Please design the end wall through which a suction hopper is emptied and exhausted. All heights are from the underside of the hopper's floor, and everything is symmetrical about the middle.

The hopper is folded from 1 mm sheet. Its floor is 360 mm wide; the sides slope out to 1104 mm at a height of 295 mm, then rise upright to 408 mm. Frame tubes on both sides are 1110 mm apart. Above the hopper a foam strip hangs from 452 down to 432 mm, and the wall must lap it to seal.

A scrap drawer, 338 mm wide and 45 mm high, slides out along the floor. Above it sits a damper of 1.7 kg with a 148 mm bore, its axis at 180 mm. Its flange has four holes for M5 on a 150 mm square and can be reached only from outside. Expect lint, smoke and knocks from the drawer. Three per machine, 360 a year.

The wall is one flat piece of 1.2 mm DC01, laser-cut, welded to the hopper's end and painted. Being flat, it needs no bending, and the laser cuts outline and openings in one go.

Its outline follows the hopper's section and goes on up to 445 mm, so it laps the foam by 13 mm. At 1104 mm wide it leaves 3 mm to each frame tube.

The drawer's opening is a notch, 342 mm wide and 48 mm high, that runs out at the bottom edge. This gives the drawer 2 mm on each side and above, with no sill for scraps to catch on.

The duct hole is 148 mm, the same as the damper's bore, so no step gathers lint. The sheet would hold only one and a half turns of an M5 thread, so four 6.4 mm holes take clinch nuts, and the damper can be screwed on from outside.

CAD program (build123d, mm):

```python
"""Outlet end. z is measured from the shop floor; the underside of the hopper's floor lies at z = 260."""

from build123d import *

X = Vector(1, 0, 0)
Z = Vector(0, 0, 1)
BOTH = (1, -1)  # right, left
CLINCH_HOLE = {4: 5.4, 5: 6.4}
LONG_R = 3  # inside the bends of long panels; other sheet is bent to a radius of its thickness
FRAME_L = 3650
MAIN = 80
BAY_PITCH = (FRAME_L - MAIN) / 3
BAY = BAY_PITCH - MAIN
DOOR_T = 1.2
HOPPER_T = 1
HOPPER_L = 1734
HOPPER_FLOOR = 260
HOPPER_FLAT = 360
HOPPER_SKIRT = 705
PACKING = (3, 30)  # rubber strips, picked to suit, fill the play between a hopper and the headers
HOPPER_W, HOPPER_KNEE = BAY - 2 * PACKING[0], 555
HOPPER_TOP = 668
HOPPER_SKIN = [(-HOPPER_W / 2, HOPPER_TOP), (-HOPPER_W / 2, HOPPER_KNEE), (-HOPPER_FLAT / 2, HOPPER_FLOOR), (HOPPER_FLAT / 2, HOPPER_FLOOR), (HOPPER_W / 2, HOPPER_KNEE), (HOPPER_W / 2, HOPPER_TOP)]
DRAWER = (HOPPER_L, 338, 45)
DUCT_D = 150
DUCT_Z = 440
DUCT_SCREWS = 150


def on(at, z_dir, x_dir=None):
    return Location(Plane(Vector(at), x_dir=x_dir, z_dir=z_dir))


def grid(pitch_x, pitch_y):
    return [(sx * pitch_x / 2, sy * pitch_y / 2) for sx in BOTH for sy in BOTH]


def block(x0, x1, y0, y1, z0, z1, mode=Mode.ADD):
    with Locations(((x0 + x1) / 2, (y0 + y1) / 2, (z0 + z1) / 2)):
        Box(abs(x1 - x0), abs(y1 - y0), abs(z1 - z0), mode=mode)


def rods(d, points, along, length, mode=Mode.ADD):
    with Locations(*[on(p, along) for p in points]):
        Cylinder(d / 2, length, align=(Align.CENTER, Align.CENTER, Align.MIN), mode=mode)


def holes(d, points, along, depth):
    rods(d, points, along, depth, Mode.SUBTRACT)


def outline(plane, corners):
    """A sketch through corners (x, y), or (x, y, radius) where they are rounded."""
    with BuildSketch(plane) as sketch:
        Polygon(*[c[:2] for c in corners], align=None)
        for c in corners:
            if len(c) > 2:
                fillet(sketch.vertices().sort_by_distance((c[0], c[1], 0))[0], c[2])
    return sketch.sketch


def sides(points, t, r=None):
    """Both faces of a sheet that lies to the left of a line through the points, bent to an inner radius of r, or of a point's third number."""
    p, inner = [Vector(*q[:2]) for q in points], [q[2] if len(q) > 2 else r or t for q in points]
    ways = [(b - a).normalized() for a, b in zip(p, p[1:])]
    near, far = [], []
    for q, r, a, b in zip(p, inner, ways[:1] + ways, ways + ways[-1:]):
        turn = a.cross(b).Z
        across = q + Z.cross(a + b) * (t / (1 + a.dot(b)))
        radii = ((), ()) if abs(turn) < 1e-9 else ((r + t,), (r,)) if turn > 0 else ((r,), (r + t,))
        near.append((q.X, q.Y, *radii[0]))
        far.append((across.X, across.Y, *radii[1]))
    return near, far


def make_hopper_end():
    with BuildPart() as end:
        extrude(outline(Plane.YZ, sides(HOPPER_SKIN, HOPPER_T, LONG_R)[0][1:-1] + [(s * HOPPER_W / 2, HOPPER_SKIRT) for s in BOTH]), DOOR_T, dir=X)
    return end.part


with BuildPart() as end:
    add(make_hopper_end())
    block(0, DOOR_T, -DRAWER[1] / 2 - 2, DRAWER[1] / 2 + 2, HOPPER_FLOOR, HOPPER_FLOOR + DRAWER[2] + 3, Mode.SUBTRACT)
    holes(DUCT_D - 2, [(0, 0, DUCT_Z)], X, DOOR_T)
    holes(CLINCH_HOLE[5], [(0, y, DUCT_Z + z) for y, z in grid(DUCT_SCREWS, DUCT_SCREWS)], X, DOOR_T)

result = end.part
```
